A laser cutting head of up to 5 kg moves up and down on this slide, which is itself shaken sideways at 0.8 g. Take the centre line and the height of the lower guide blocks as datum. Four size 20 blocks lie behind it at y ±48, heights 0 and 150, with M5 threads 32 mm across and 36 up; a ball nut's block has M5 at y ±18, heights 88 and 102, and pushes with up to 2,150 N. In front, the head takes M6 at y ±51, heights −36.5 and 50.5, and pins at (45, 44.5) and (−45, −30.5), 5 and 4 mm in diameter. Oil and water blocks sit at heights 230 and 320, a cable-chain bracket at 370 to 398, and a cover on both edges. A 3 mm cam for the limit switches takes two M4 in the edge at y −72, heights 124 and 150, 6.5 mm ahead of the rear face. At full lift a motor plate reaches down to 245 and stands 6 mm into the slide's rear plane; the front edge of the carriage's sheet canopy reaches down to 240 and stands 10 mm into it. Keep within 75 mm of the centre line. Forty a year.

The slide must be light, flat on both faces and accurate at the pins, so it is milled from 6061-T6 plate, 144 x 470 mm, and weighs about 3.4 kg.

- The lower 255 mm is 25 mm thick. That buries the M5 heads of blocks and nut under the head's seat and leaves room for blind M6 threads 15 mm deep.
- From height 195 upward the rear is cut back 13 mm, leaving 12. The motor plate then passes with 7 mm to spare and the canopy with 3, and this part carries only light fittings.
- Both pin holes are H7, reamed in one set-up, each within a 0.04 mm position zone, so a replaced head returns to its place.
- Three 14 mm holes let oil lines through to the guide blocks and the nut.
- Cover screws enter the edges 6 mm behind the front face, the middle of the thin part. The edges are tapped in a jig.

The part in CadQuery (millimetres):

```python
"""Z slide. Up is +z, and the brief's height 0 lies at z = 80; the front face looks toward -x and lies at x = -155."""

from itertools import product as pairs
import cadquery as cq

PITCH = {3: 0.5, 4: 0.7, 5: 0.8, 6: 1, 8: 1.25, 10: 1.5, 12: 1.75, 20: 2.5}
CLEAR = {3: 3.4, 4: 4.5, 5: 5.5, 6: 6.6, 8: 9, 10: 11, 12: 13.5, 20: 22}
SINK = {3: (6, 3.2), 5: (9, 5.4), 6: (11, 7), 8: (14, 9), 10: (18, 11)}  # counterbore, across and deep


def row(count, pitch, middle=0):
    return [middle + (k - (count - 1) / 2) * pitch for k in range(count)]


GUIDES = {30: (28, 26, 8, 80, 12, 60, 98, 45, 8, 40, 40), 25: (23, 22, 6, 60, 9, 48, 84, 40, 6, 35, 35), 20: (20, 17.5, 5, 60, 8.5, 44, 78, 30, 5, 32, 36)}
BAR_SCREWS = list(pairs((-35, 35), [0], [0]))
SLIDE_BAR_ZS = (310, 400)
SLIDE_OIL_HOLES = [(-48, 158), (48, 158), (0, 212)]
CARRIAGE_T = 25
FACE_X = -GUIDES[25][7]
BASE_X = FACE_X - CARRIAGE_T
BASE_T = 35
Z_GUIDE_YS = (-48, 48)
Z_BLOCK_ZS = (80, 230)
RAIL_FACE = BASE_X - BASE_T
NUT_Z = 160
NUT_MOUNTS = [(y, z) for y in (-18, 18) for z in (8, 22)]
SLIDE_BACK, SLIDE_T, SLIDE_W, SLIDE_ZS, SLIDE_STEP = RAIL_FACE - GUIDES[20][7], 25, 144, (20, 490), (275, 12)
SLIDE_FACE = SLIDE_BACK - SLIDE_T
NOZZLE_Z = -158
HEAD_SCREWS, HEAD_DOWELS = [(y, z) for y in (-51, 51) for z in (201.5, 288.5)], [(45, 282.5), (-45, 207.5)]  # 102 x 87 and 90 x 75 of the head
HEAD_PIN = (5, 16)
DIAMOND_SHANK = 4
Z_COVER_SCREW_ZS = (300, 470)
Z_LID_SCREWS = list(pairs((-50, 50), (450, 478)))  # for the cable-chain bracket, which stays on the slide when the cover comes off
Z_CAM_SCREWS = [(-136.5, 204), (-136.5, 230)]


def pegs(d, plane, spots, length):
    """A cylinder from each spot along the plane's normal."""
    return cq.Workplane(plane).pushPoints(spots).circle(d / 2).extrude(length)


def blind_threads(part, size, plane, spots, depth):
    """Tapped to depth, with the core hole two pitches deeper."""
    core = round(size - PITCH[size] + 0.01, 1)
    return part.cut(pegs(size, plane, spots, depth)).cut(pegs(core, plane, spots, depth + 2 * PITCH[size]))


def sunk_holes(part, size, plane, spots, depth):
    return part.cut(pegs(CLEAR[size], plane, spots, depth)).cut(pegs(SINK[size][0], plane, spots, SINK[size][1]))


def block_holes(size, middles):
    """(along, across) of the screws in guide blocks at these places along their rail."""
    return [(along, across) for middle in middles for along in row(2, GUIDES[size][10], middle) for across in row(2, GUIDES[size][9])]


SLIDE_DOWELS = [(y, NOZZLE_Z + z) for y, z in HEAD_DOWELS]

# Each plane's normal points into the slide
FRONT = cq.Plane.named("YZ", origin=(SLIDE_FACE, 0, 0))  # (y, z)
RIGHT = cq.Plane.named("ZX", origin=(0, -SLIDE_W / 2, 0))  # (z, x)
LEFT = cq.Plane.named("XZ", origin=(0, SLIDE_W / 2, 0))  # (x, z)

slide = (
    cq.Workplane("XZ")
    .polyline([
        (SLIDE_FACE, SLIDE_ZS[0]),
        (SLIDE_BACK, SLIDE_ZS[0]),
        (SLIDE_BACK, SLIDE_STEP[0]),
        (SLIDE_FACE + SLIDE_STEP[1], SLIDE_STEP[0]),  # passes the motor
        (SLIDE_FACE + SLIDE_STEP[1], SLIDE_ZS[1]),
        (SLIDE_FACE, SLIDE_ZS[1]),
    ])
    .close()
    .extrude(SLIDE_W / 2, both=True)
)
slide = sunk_holes(slide, 5, FRONT, [(rail + y, z) for z, y in block_holes(20, Z_BLOCK_ZS) for rail in Z_GUIDE_YS] + [(y, NUT_Z + z) for y, z in NUT_MOUNTS], SLIDE_T)
slide = blind_threads(slide, 6, FRONT, [(y, NOZZLE_Z + z) for y, z in HEAD_SCREWS], 15)
for d, spot in zip((HEAD_PIN[0], DIAMOND_SHANK), SLIDE_DOWELS):
    slide = slide.cut(pegs(d, FRONT, [spot], SLIDE_T))
slide = blind_threads(slide, 4, RIGHT, [(z, x) for x, z in Z_CAM_SCREWS], 10)
slide = slide.cut(pegs(4, FRONT, [(y, z) for y, _, _ in BAR_SCREWS for z in SLIDE_BAR_ZS] + Z_LID_SCREWS, SLIDE_T))
slide = slide.cut(pegs(14, FRONT, SLIDE_OIL_HOLES, SLIDE_T))
slide = blind_threads(slide, 4, RIGHT, [(z, SLIDE_FACE + 6) for z in Z_COVER_SCREW_ZS], 10)
slide = blind_threads(slide, 4, LEFT, [(SLIDE_FACE + 6, z) for z in Z_COVER_SCREW_ZS], 10)

result = slide
```
